- Loose lever for a jack's hand pump; it also opens and shuts the jack's release screw.
- Datum: the 4 mm cross pin in the socket on which the handle's inner end comes to rest. Distances are toward the user.
- The socket has a 21 mm bore and ends at 50 mm. The lever turns about a link pin at 11 mm; the plunger's pin is at 29 mm.
- The plunger resists with 5.83 kN at rated load, and 10% more at the overload setting. Reckon 10% for friction.
- The hand holds it 40 mm from the free end and should push with no more than 450 N at rated load.
- The release screw ends in a 10 mm stem with a 4 mm cross pin, 24 mm long, 5 mm short of the stem's tip.
- Oily hands, dropped on concrete. 4,000 a year.

The hand force sets the length. With 365 mm overall the hand is 309 mm from the link pin and the plunger 18 mm, so it pushes 5.83 kN x 18 / 309 = 340 N, or about 375 N with friction. A 300 mm handle would need some 470 N.

I use S355 tube, 20 mm outside with a 3 mm wall. It bends most at the socket's mouth, 270 mm from the hand: 410 N at the overload setting over 597 mm³ makes 185 MPa. The tube weighs under half a kilogram and slides into the 21 mm bore.

One end has a notch through both walls, 5 mm wide and 7 mm deep. In the socket it sits over the cross pin, which stops the handle and keeps it from turning. The same notch fits the release screw's pin, while the 14 mm bore passes over the stem, so the user needs no second tool. Both ends are chamfered 0.5 mm, and the handle is powder coated.

The model, in FreeCAD:

```python
"""Handle, standing on its notched inner end. The datum, the socket's cross pin, has its centre at z = 5 when the handle is home; the user is toward +z."""

import FreeCAD as App
import Part
from FreeCAD import Vector

BREAK = 0.5
HANDLE_D, HANDLE_WALL, HANDLE_L = 20, 3, 365
NOTCH_W = 5
NOTCH_L = 7


def tube(outside, bore, length):
    """A tube or washer that stands on z = 0."""
    return Part.makeCylinder(outside / 2, length).cut(Part.makeCylinder(bore / 2, length))


# the notches also turn the release screw by its cross pin
x, y = -HANDLE_D, NOTCH_W / 2
bottom, shoulder = -NOTCH_L, NOTCH_L - NOTCH_W / 2
sides = Part.makePolygon([
    Vector(x, -y, shoulder),
    Vector(x, -y, bottom),
    Vector(x, y, bottom),
    Vector(x, y, shoulder),
])
end = Part.Arc(Vector(x, y, shoulder), Vector(x, 0, NOTCH_L), Vector(x, -y, shoulder))
profile = Part.Wire(sides.Edges + [end.toShape()])
notches = Part.Face(profile).extrude(Vector(2 * HANDLE_D, 0, 0))

handle = tube(HANDLE_D, HANDLE_D - 2 * HANDLE_WALL, HANDLE_L)
rims = [e for e in handle.Edges if isinstance(e.Curve, Part.Circle)]
result = handle.makeChamfer(BREAK, rims).cut(notches)

Part.show(result)
```
